One fixed internal gear for all three planetary stages of a micro gearhead. Distances run forward from the plate it stands on.
- Planets: 12 teeth, module 0.4, 20 degrees, profile shift 0.35, tips 5.76 mm across, on a 5.8 mm radius. They fill 0.1 to 7.2 mm and are put in from the rear.
- Shell round it: 21 mm bore from −0.1 forward, with a slot 3.05 mm wide from −0.1 to 4.4 mm, opposite the terminals. The rear half of the case ends at −0.1.
- Plate: four lugs 3 mm wide at 9.65 mm radius up to 1.8 mm, the nearest two centred 35 degrees to each side of the shell's slot; a post at 9.7 mm radius up to 2.3 mm.
- Spring washer, 17 × 20 mm: presses on the front end at 8 mm with 20 N.
- Reaction torque: 0.17 N m.
- Greased, warm from the motor; 200,000 a year.

The planets' radius fixes the tooth count: 2 × 5.8/0.4 + 12 = 41. An open tube in glass-filled nylon carries these teeth through all three stages, so one moulding replaces three aligned rings.

The outside has two diameters. A 19.2 mm spigot fits inside lugs and post, with 0.05 mm to the lugs. From 2.4 mm forward the gear is 20.9 mm across and centred by the shell. The wall behind the tooth roots in the spigot is about 0.8 mm.

A spline 3 mm wide enters the shell's slot. It takes 0.17/0.0107 = 16 N, about 10 MPa on its flank. It starts at 0.3 mm, clear of the rear half of the case.

The mould parts at the shoulder, and the toothed core leaves forward. The mouth beyond the teeth is therefore 17.7 mm, just wider than their roots. Ahead of a short land the outside has 1 degree of draft. The teeth are chamfered at the rear, where the planets slide in.

The part in CadQuery (millimetres):

```python
"""Ring gear. Z = 0 lies on the front plate. It is open at both ends, and its spigot passes under the post and between the plate's lugs."""

from math import acos, cos, degrees, pi, radians, sin, tan
import cadquery as cq

SHEET = 0.5
CASE_D = 22
CASE_R = CASE_D / 2
CASE_BORE = CASE_D - 2 * SHEET  # sized by the punch, whatever the strip's thickness
CASE_LENGTH = 18.8
SEAM = CASE_LENGTH / 2  # the cups butt here, and are welded
YOKE_T = 0.7
BOBBIN_WALL = 0.6
COIL_WIDTH = 1.5
PHASE_LENGTH = COIL_WIDTH + 2 * (BOBBIN_WALL + YOKE_T)
STATOR_START = SHEET
STATOR_MIDDLE = STATOR_START + PHASE_LENGTH
STATOR_END = STATOR_MIDDLE + PHASE_LENGTH
LEAD_IN = 0.2
MODULE, PRESSURE_ANGLE, BACKLASH = 0.4, 20, 0.03
RING_TEETH = 41
PLANET_SHIFT = 0.35
STAGES = 3
FACE, FLOAT = 1.7, 0.1
CARRIER_T = 0.8
TOOTH_LEAD_IN = (0.45, 0.2)  # down the tooth and along it, on each end that slides into mesh
PLATE_T = 0.8
RING_D, RING_SPIGOT, RING_PLAY = CASE_BORE - 0.1, 19.2, 0.1
RING_LAND, RING_MOUTH, RING_DRAFT = 0.7, 17.7, 1
SPLINE_WIDTH, SPLINE_START, SPLINE_END = 3, 0.3, 4  # passes the ring gear's torque to the shell; its rear end is clear of the can's rim
WAVE_FITTED = 0.8
GEAR_FLOOR = STATOR_END + PLATE_T
STAGE_LENGTH = FACE + CARRIER_T + 2 * FLOAT
PLANET_Z = [GEAR_FLOOR + FLOAT + k * STAGE_LENGTH for k in range(STAGES)]
CARRIER_Z = [z + FACE + FLOAT for z in PLANET_Z]
GEAR_ROOF = CASE_LENGTH - SHEET
RING_END = GEAR_ROOF - WAVE_FITTED
POST_LENGTH = 4.4
POST_SHIFT = 0.2


def polar(radius, angle):
    return radius * cos(radians(angle)), radius * sin(radians(angle))


def teeth_outline(module, teeth, shift, root, tip, thinning, first=0):
    """Involute teeth between two radii; the first one points along the angle given."""
    alpha = radians(PRESSURE_ANGLE)
    base = module * teeth / 2 * cos(alpha)
    thickness = module * (pi / 2 + 2 * shift * tan(alpha)) - thinning

    def half(radius):
        roll = acos(base / radius)
        return degrees(thickness / (module * teeth) + tan(alpha) - alpha - tan(roll) + roll)

    pitch, middle = 360 / teeth, (root + tip) / 2
    outline = cq.Workplane("XY").moveTo(*polar(root, first - half(root)))
    for k in range(teeth):
        at = first + k * pitch
        outline = (
            outline
            .threePointArc(polar(middle, at - half(middle)), polar(tip, at - half(tip)))
            .threePointArc(polar(tip, at), polar(tip, at + half(tip)))
            .threePointArc(polar(middle, at + half(middle)), polar(root, at + half(root)))
            .threePointArc(polar(root, at + pitch / 2), polar(root, at + pitch - half(root)))
        )
    return outline.close()


POST_START = SEAM + POST_SHIFT - POST_LENGTH / 2
RING_SHOULDER = POST_START + POST_LENGTH + RING_PLAY - GEAR_FLOOR

front, teeth_end, radius = RING_END - GEAR_FLOOR, CARRIER_Z[-1] - GEAR_FLOOR, MODULE * (RING_TEETH / 2 + PLANET_SHIFT)
tip, land, (down, along) = radius - 0.85 * MODULE, RING_SHOULDER + RING_LAND, TOOTH_LEAD_IN
nose = RING_D / 2 - (front - land) * tan(radians(RING_DRAFT))
body = (
    cq.Workplane("XZ")
    .polyline([
        (tip - down, 2 * along), (tip + down, 0), (RING_SPIGOT / 2 - LEAD_IN, 0), (RING_SPIGOT / 2, LEAD_IN), (RING_SPIGOT / 2, RING_SHOULDER),
        (RING_D / 2, RING_SHOULDER), (RING_D / 2, land), (nose, front - 0.4), (nose - 0.4, front),
        (RING_MOUTH / 2 + FLOAT, front), (RING_MOUTH / 2, teeth_end), (tip - down, teeth_end),
    ])
    .close()
    .revolve(360, (0, 0, 0), (0, 1, 0))
)
gaps = teeth_outline(MODULE, RING_TEETH, PLANET_SHIFT, tip, radius + 1.2 * MODULE, -BACKLASH).extrude(teeth_end)
spline = (
    cq.Workplane("XZ")
    .workplane(offset=RING_MOUTH / 2)
    .center(0, (SPLINE_START + SPLINE_END) / 2)
    .rect(SPLINE_WIDTH, SPLINE_END - SPLINE_START)
    .extrude(CASE_R)
    .edges("|Y and >Z")
    .chamfer(0.4)
    .intersect(cq.Workplane("XY").circle(CASE_R).extrude(SPLINE_END))
)

result = spline.union(body).cut(gaps)
```
